- Visible metal front above the door of a built-in microwave drawer, round a tilting control flap.
- Datum: front of the oven's face plate; x from the middle, y back, z up from the shelf.
- It covers a moulded frame: x ±301.2, z 336.3 to 411.2, y -38.2 to -2. The frame grows with heat.
- The door below is 606 mm wide, with its face at y = -39; the two should line up.
- Flap: x ±158.5, z 335.5 to 401, flush with the front. It tilts forward and needs 2 mm round it.
- The flap's axles, 4.8 mm thick, end at x ±166, with their middle at y -35.7, z 341.5. Their bearings in the frame are open to the front, and the skin must close them.
- The frame's lower wall has pilot holes for 2.9 mm screws at x ±188 and ±235, y -9.5, reached from below.
- An earth spring pushes forward on the skin with 14 N at x -222, z 358.
- The cabinet's face lies at y = 1.2.
- Kitchen splashes, wiping, hands at its edges.
- 20,000 a year.

A kitchen front that is wiped daily suits brushed 430 stainless steel, 0.8 mm thick. It is stamped flat and all four edges are folded back by 37 mm, which hides the frame. The front is 606 x 77 mm, in line with the door.

The flap's opening is 321 mm wide and runs out through the lower edge, leaving a 9.5 mm band above it. Beside it, the skin covers the last 5.5 mm of each of the flap's axles, 0.1 mm in front of them, and so keeps them in their bearings. Four slots in what remains of the lower edge take the screws from below, out of sight, and let them shift by 1.5 mm either way as the frame grows. The frame itself has 1 mm at each end before it meets the skin's folded ends.

Those screws hold only the bottom. The earth spring pushes 22 mm above them and would lift the top off the frame. So two tabs, 10 mm wide, at x = ±270 are bent down 6 mm behind the frame's upper edge. They are stamped straight and bent only after fitting, since the skin could not slide on otherwise. Bent, they stay 2.3 mm clear of the cabinet.

The folds turn the outer edges away from hands, but the opening's edge and the open corners stay within reach, and square-cut sheet can cut a finger there. So the blank is deburred all round, its edges rounded by about 0.2 mm, and folded with the burr side inwards. The program leaves this small rounding off and calls for it in a comment.

The part in FreeCAD (millimetres):

```python
"""Fascia skin. Its two tabs are stamped straight, and bent down behind the frame once it is on."""

import FreeCAD as App
import Part
from FreeCAD import Vector

WIDTH = 606
HEIGHT = 412.5
FASCIA_Z = 335.5
FRONT = -39
SKIN_BACK = -2
SKIN = 0.8  # deburr the blank all round, round its edges by about 0.2 (not drawn), and fold it with the burr side inwards
FLAP_X, FLAP_TOP, SEAM = 158.5, 401, 2
CLAW_X, CLAW_W, CLAW_L, CLAW_Y, CLAW_RELIEF = 270, 10, 6, SKIN_BACK + 0.1, 1.2  # two tabs hold the fascia skin's top edge to its frame
SETTING = 1.5
SIDES = (-1, 1)

SKIN_SCREWS = [(s * x, -9.5) for s in SIDES for x in (188, 235)]

X, Y, Z = Vector(1, 0, 0), Vector(0, 1, 0), Vector(0, 0, 1)


def outermost(shape, along, towards):
    """The straight edges parallel to one direction that lie furthest towards another."""
    edges = [e for e in shape.Edges if abs(e.tangentAt(e.FirstParameter).dot(along)) > 0.999]
    reach = max(e.CenterOfMass.dot(towards) for e in edges)
    return [e for e in edges if e.CenterOfMass.dot(towards) > reach - 0.001]


def folded(outer, inner, along, towards):
    """Sheet folded along the bends, between an outer and an inner block. The inside radius is the sheet's thickness."""
    outer = outer.makeFillet(2 * SKIN, outermost(outer, along, towards))
    inner = inner.makeFillet(SKIN, outermost(inner, along, towards))
    return outer.cut(inner)


def block(x, y, z):
    """A box between three pairs of coordinates."""
    return Part.makeBox(x[1] - x[0], y[1] - y[0], z[1] - z[0], Vector(x[0], y[0], z[0]))


def skin_pan(low, high):
    """A stainless front with its four edges folded back."""
    half = WIDTH / 2
    across = (2 * SKIN - half, half - 2 * SKIN)
    upward = (low + 2 * SKIN, high - 2 * SKIN)
    top_and_bottom = folded(
        block(across, (FRONT, SKIN_BACK), (low, high)),
        block(across, (FRONT + SKIN, SKIN_BACK), (low + SKIN, high - SKIN)),
        X,
        -Y,
    )
    ends = folded(
        block((-half, half), (FRONT, SKIN_BACK), upward),
        block((SKIN - half, half - SKIN), (FRONT + SKIN, SKIN_BACK), upward),
        Z,
        -Y,
    )
    return top_and_bottom.fuse(ends).removeSplitter()


def slot(x, y, z, length, width, height):
    """An upright slot with round ends, long in X and centred on x, y."""
    r = width / 2
    c = length / 2 - r
    a, b = Vector(x - c, y - r, z), Vector(x + c, y - r, z)
    d, e = Vector(x + c, y + r, z), Vector(x - c, y + r, z)
    outline = Part.Wire([
        Part.LineSegment(a, b).toShape(),
        Part.Arc(b, Vector(x + c + r, y, z), d).toShape(),
        Part.LineSegment(d, e).toShape(),
        Part.Arc(e, Vector(x - c - r, y, z), a).toShape(),
    ])
    return Part.Face(outline).extrude(Vector(0, 0, height))


root = SKIN_BACK - CLAW_RELIEF

opening = block((-FLAP_X - SEAM, FLAP_X + SEAM), (FRONT, 0), (FASCIA_Z, FLAP_TOP + SEAM))
opening = opening.makeFillet(4, outermost(opening, Y, Z))

# the frame grows with heat
slots = [slot(x, y, FASCIA_Z, 2 * SETTING + 3.2, 3.2, 5) for x, y in SKIN_SCREWS]

skin = skin_pan(FASCIA_Z, HEIGHT).cut(opening)
for hole in slots:
    skin = skin.cut(hole)

for left, right in [(s * CLAW_X - CLAW_W / 2, s * CLAW_X + CLAW_W / 2) for s in SIDES]:
    relief = block((left - CLAW_RELIEF, right + CLAW_RELIEF), (root, SKIN_BACK), (HEIGHT - SKIN, HEIGHT))
    claw = folded(
        block((left, right), (root, CLAW_Y + SKIN), (HEIGHT - CLAW_L, HEIGHT)),
        block((left, right), (root, CLAW_Y), (HEIGHT - CLAW_L, HEIGHT - SKIN)),
        X,
        Y + Z,
    )
    skin = skin.cut(relief).fuse(claw)

result = skin.removeSplitter()
Part.show(result)
```
